Welding current must not leak from a clamping jaw into the slide that carries it, and this part lies between the two and insulates them at up to 100 V. The jaw above is 108 × 88.9 mm and the steel seat below 108 × 90 mm; from the jaw's centre, along its length, four M8 screws pass at 10 and 40 mm, 26 mm to either side, into the seat, held off the jaw by insulating bushes, and a live M12 screw passes on the centreline at 3 mm and on through a 20 mm hole in the seat. At worst one jaw takes the whole 500 kg of work sideways, 4.9 kN acting 73 mm above this part, among spatter and grinding dust; 600 are needed a year.

The pad has to insulate and yet not give, or the work would shift as it turns. Phenolic laminate does both, and stands more heat than common plastics; rubber or soft plastic would creep under the screws.

The sideways load tips the jaw with 4.9 kN × 73 mm = 358 N m. Over 108 × 88.9 mm that adds up to 2.5 MPa at the edge, a small part of what laminate bears.

It has the jaw's own outline, so the jaw is supported right to its edges. At 6.35 mm, a stock thickness, the voltage is no concern; the thickness is there to keep dust and spatter from bridging the edge quickly.

The M8 screws have 9 mm holes. The live M12 screw passes freely through 13.5 mm. The pad is sawn from sheet and drilled, with no other work.

The model, in build123d:

```python
"""Jaw pad."""

import math
from build123d import *

CLEAR = {3: 3.4, 4: 4.5, 5: 5.5, 6: 6.6, 8: 9, 10: 11, 12: 13.5, 16: 18, 20: 22}  # ISO 273 medium, but M16 has 0.5 more
JAW_R = 245
JAW_L = 108
JAW_W = 88.9
JAW_PAD_T = 6.35
STRAP_SCREW = 248


def face(way, x=0, y=0, z=0):
    """A work plane at a point, whose normal points out of the piece. Its u and v run along x, y on a z face, x, z on a y face and y, z on an x face; v is reversed on "-z" and "+y", u on "-x"."""
    normal, u = {"+z": ((0, 0, 1), (1, 0, 0)), "-z": ((0, 0, -1), (1, 0, 0)), "-y": ((0, -1, 0), (1, 0, 0)), "+y": ((0, 1, 0), (1, 0, 0)), "+x": ((1, 0, 0), (0, 1, 0)), "-x": ((-1, 0, 0), (0, -1, 0))}[way]
    return Plane((x, y, z), u, normal)


def corners(u, v, u0=0, v0=0):
    return [(u0 + a * u / 2, v0 + b * v / 2) for a, b in ((1, 1), (-1, 1), (-1, -1), (1, -1))]


def rod(d, z0, z1, plane=Plane.XY, at=(0, 0)):
    return Solid.make_cylinder(d / 2, abs(z1 - z0), Plane(plane.from_local_coords((*at, min(z0, z1))), plane.x_dir, plane.z_dir))


def outline(points):
    """A face on XY through corners (u, v) or (u, v, radius)."""
    with BuildSketch() as sketch:
        Polygon(*[p[:2] for p in points], align=None)
        for p in points:
            if len(p) > 2 and p[2]:
                fillet(sketch.vertices().sort_by_distance((p[0], p[1], 0))[0], p[2])
    shape = sketch.face()
    return shape if shape.normal_at().Z > 0 else -shape


def prism(points, z0, z1, plane=Plane.XY):
    return Solid.extrude(outline(points), (0, 0, z1 - z0)).moved(plane.offset(z0).location)


def cut(solids):
    add(solids, mode=Mode.SUBTRACT)


def drilled(plane, points, d, depth, over=0):
    """Through holes; depth is the wall that they pass."""
    cut([rod(d, over, -depth, plane, p) for p in points])


def sawn(w, h, length, wall=0, mitre=0):
    """A length of bar or box tube along x, centred; w across y. Mitred ends lean in toward +y."""
    with BuildSketch(Plane.YZ) as sketch:
        RectangleRounded(w, h, 2 * wall) if wall else Rectangle(w, h)
        if wall:
            RectangleRounded(w - 2 * wall, h - 2 * wall, wall, mode=Mode.SUBTRACT)
    extrude(sketch.sketch, length / 2 + w * bool(mitre), both=True)
    if mitre:
        lean = w * math.tan(math.radians(mitre))
        add(prism([(-length / 2 - lean, -w), (length / 2 + lean, -w), (length / 2 - lean, w), (lean - length / 2, w)], -h, h), mode=Mode.INTERSECT)


JAW_SCREWS = corners(30, 52, JAW_R + 25)

with BuildPart() as pad:
    sawn(JAW_W, JAW_PAD_T, JAW_L)
    top = face("+z", -JAW_R, z=JAW_PAD_T / 2)
    drilled(top, JAW_SCREWS, CLEAR[8], JAW_PAD_T)
    drilled(top, [(STRAP_SCREW, 0)], CLEAR[12], JAW_PAD_T)

result = pad.part
```
